Please design the frame of a suction gripper that a robot arm uses to stack cartons beside people. Every gram of it comes off the carton's weight.

Datum: centre of the robot's tool face, z away from the robot, x along the carton.

- Tool face: four M6 threads, usable 10 mm deep, on a 50 mm circle at 45°, 135°, 225° and 315°. A 6 mm dowel, pressed into the frame, at x −25, y 0. A centring ring is pressed into a 27.5 mm bore on the axis.
- Four cups with G1/4 nipples 9 mm long, at x ±130, y ±50, facing away from the robot. Behind each, an air fitting with a G1/4 nipple 8 mm long.
- Vacuum ejector on the robot's side at x 130, y 0: two M4 screws at y ±24, entering 8.5 mm.

Stay within the smallest carton, 450 × 250 mm. Two cups at one end may carry the whole carton, 100 N. Indoors; 4,000 a year.

Low mass and four cups far from the centre call for a skeleton. It is cut from 28 mm 6061-T6 plate by plasma and milled to size, so everything is reached from the two faces.

Ribs 6 mm wide run from a 70 mm hub to the cups and the rim. With 100 N at one end, 95 mm beyond the hub, the middle rib alone would stand at 9,500 / 784 = 12 MPa. Cup and fitting share one through hole: their nipples take 17 of the 28 mm. Bosses of 24 mm leave 5.4 mm of wall round it. A 14 mm bar takes the ejector's screws.

Counterbores leave 12 mm under the M6 heads, so screws 20 mm long enter the tool face by 8 mm. Window corners of 5.5 mm let a 10 mm cutter pass.

Since people work beside it, outer edges are rounded to 5 mm, the six points to 12 and the window edges to 1. The outline is about 364 × 224 mm.

The part in build123d (millimetres):

```python
"""Gripper frame."""

import math
from functools import cache
from build123d import *

PRESS = 0.006
EDGE_BREAK = 0.25  # on cut edges that a hand meets
PITCH = {2: 0.4, 3: 0.5, 4: 0.7, 5: 0.8, 6: 1, 8: 1.25}
CLEAR = {2: 2.2, 3: 3.4, 4: 4.5, 5: 5.5, 6: 6.6, 8: 8.5}
COUNTERBORE = {3: 6, 4: 7.5, 5: 9, 6: 11, 8: 14}
PIPE_D = 13.16
TOOL_RECESS_R = 15.75
TOOL_BOLT_R = 25
TOOL_PIN_D = 6
FRAME_T, FRAME_RIB, FRAME_CORNER_R, FRAME_HUB_R, FRAME_BOSS_R, FRAME_BAR_W, FRAME_GRIP = 28, 6, 5.5, 35, 12, 14, 12
LOBE, WAIST, CORNER, ARCH, CUP = (0, 110), (70, 58), (143, 105), (178, 0), (130, 50)
FRAME_RIM, FRAME_TIP_R, FRAME_EDGE_R, WINDOW_EDGE_R = 7, 12, 5, 1  # what can meet a person is rounded
EJECTOR_SCREW_Y = 24
EJECTOR_THREAD = 10


def polar(r, angle):
    return r * math.cos(math.radians(angle)), r * math.sin(math.radians(angle))


def ring_of(r, angles, z=0, down=False):
    """Places on a bolt circle; their z points out of the face."""
    return [Pos(*polar(r, a), z) * Rot(180 * down, 0, 0) for a in angles]


def outline(*corners):
    """A face through (x, y); a third number chamfers that corner, or rounds it if negative."""
    points = []
    for before, here, after in zip(corners[-1:] + corners[:-1], corners, corners[1:] + corners[:1]):
        p = Vector(here[:2])
        points += [p + (Vector(q[:2]) - p).normalized() * here[2] for q in (before, after)] if here[2:] and here[2] > 0 else [p]
    if sum(a.cross(b).Z for a, b in zip(points, points[1:] + points[:1])) < 0:
        points.reverse()
    face = Face(Wire.make_polygon(points))
    for c in corners:
        if c[2:] and c[2] < 0:
            face = face.fillet_2d(-c[2], [face.vertices().sort_by_distance((*c[:2], 0))[0]])
    return face


def section(*corners):
    """Half the section of a round piece, through (radius, z)."""
    return Plane.XZ * outline(*corners)


def spun(half_section):
    return Solid.revolve(half_section, 360, Axis.Z)


def drill_depth(m, depth):
    return depth + 2 * PITCH[m]


def tapped(m, depth):
    """A blind tapped hole with its tap drill, from z = 0 downward."""
    core, end = (m - PITCH[m]) / 2, drill_depth(m, depth)
    return spun(section((0, 0), (m / 2, 0), (m / 2, -depth), (core, -depth), (core, -end), (0, -end - core * math.tan(math.radians(20)))))


def sunk(m, d, seat, depth):
    """A clearance hole with a counterbore of diameter d."""
    return spun(section((0, 0), (d / 2, 0), (d / 2, -seat), (CLEAR[m] / 2, -seat), (CLEAR[m] / 2, -depth), (0, -depth)))


def broken_mouth(d):
    """Breaks the edge of a hole that opens at z = 0."""
    return spun(section((0, 0), (d / 2 + EDGE_BREAK, 0), (d / 2 - EDGE_BREAK, -2 * EDGE_BREAK), (0, -2 * EDGE_BREAK)))


TOOL_BOLTS = (45, 135, 225, 315)
QUADRANTS = ((1, 1), (1, -1), (-1, 1), (-1, -1))
CUPS = [(a * CUP[0], b * CUP[1]) for a, b in QUADRANTS]


def cell(nodes, a=1, b=1):
    """The wire round a cell between ribs; a run through ARCH is the arched end."""
    points = [Vector(a * x, b * y) for x, y in nodes]
    edges, k = [], 0
    while k < len(points):
        arched = abs(points[(k + 1) % len(points)].X) == ARCH[0]
        run = [points[(k + i) % len(points)] for i in range(2 + arched)]
        edges.append(Edge.make_three_point_arc(*run) if arched else Edge.make_line(*run))
        k += 1 + arched
    return Wire(edges)


def across(node):
    return node[0], -node[1]


def frame_outline():
    half = [LOBE, WAIST, CORNER, ARCH, across(CORNER), across(WAIST)]
    face = Face(cell(half + [(-x, -y) for x, y in half]).offset_2d(FRAME_RIM - FRAME_RIB / 2, kind=Kind.INTERSECTION))
    for (x, y), r in ((WAIST, 20), (CORNER, FRAME_TIP_R), (LOBE, FRAME_TIP_R)):
        face = face.fillet_2d(r, [face.vertices().sort_by_distance((*node, 0))[0] for node in sorted({(a * x, b * y) for a, b in QUADRANTS})])
    return face


@cache
def frame_windows():
    other = (-WAIST[0], WAIST[1])
    cells = [*(cell(nodes, a, b) for nodes in ([WAIST, CUP, CORNER], [(0, 0), (CUP[0], 0), CUP, WAIST]) for a, b in QUADRANTS),
             *(cell(nodes, 1, b) for nodes in ([LOBE, other, WAIST], [(0, 0), WAIST, other]) for b in (1, -1)),
             *(cell([CUP, across(CUP), across(CORNER), ARCH, CORNER], a) for a in (1, -1))]
    with BuildSketch() as sketch:
        for wire in cells:
            add(Face(wire.offset_2d(-FRAME_RIB / 2)))
        Circle(FRAME_HUB_R, mode=Mode.SUBTRACT)
        with Locations((CUP[0], 0), (-CUP[0], 0)):
            Rectangle(FRAME_BAR_W, 2 * CUP[1], mode=Mode.SUBTRACT)
        with Locations(*CUPS):
            Circle(FRAME_BOSS_R, mode=Mode.SUBTRACT)
    return [Face(face.outer_wire().offset_2d(-FRAME_CORNER_R).offset_2d(FRAME_CORNER_R)) for face in sketch.faces()]


def frame_mouths(screw_d):
    """x, y and diameter of the hub's holes, on the face where the screws' are so wide."""
    return [(0, 0, 2 * TOOL_RECESS_R - 4), (-TOOL_BOLT_R, 0, TOOL_PIN_D), *((*polar(TOOL_BOLT_R, a), screw_d) for a in TOOL_BOLTS)]


FLIP = Rot(180, 0, 0)

with BuildPart() as part:
    extrude(frame_outline(), FRAME_T, dir=(0, 0, 1))
    for window in frame_windows():
        extrude(window, FRAME_T, dir=(0, 0, 1), mode=Mode.SUBTRACT)
    fillet([e for face in part.faces().filter_by(Axis.Z) for e in face.outer_wire().edges()], FRAME_EDGE_R)
    fillet([e for face in part.faces().filter_by(Axis.Z) for window in face.inner_wires() for e in window.edges()], WINDOW_EDGE_R)
    Hole(TOOL_RECESS_R - 2)
    with Locations(*CUPS):
        Hole(PIPE_D / 2)
    with Locations(*ring_of(TOOL_BOLT_R, TOOL_BOLTS, FRAME_T)):
        add(sunk(6, COUNTERBORE[6], FRAME_T - FRAME_GRIP, FRAME_T), mode=Mode.SUBTRACT)
    with Locations((-TOOL_BOLT_R, 0, 0)):
        Hole(TOOL_PIN_D / 2 - PRESS)
    for face, screw_d in ((Pos(0, 0, FRAME_T), COUNTERBORE[6]), (FLIP, CLEAR[6])):
        add([face * Pos(x, y) * broken_mouth(d) for x, y, d in frame_mouths(screw_d)], mode=Mode.SUBTRACT)
    with Locations(*(Pos(CUP[0], y) * Rot(180, 0, 0) for y in (EJECTOR_SCREW_Y, -EJECTOR_SCREW_Y))):
        add(tapped(4, EJECTOR_THREAD), mode=Mode.SUBTRACT)

result = part.part
```
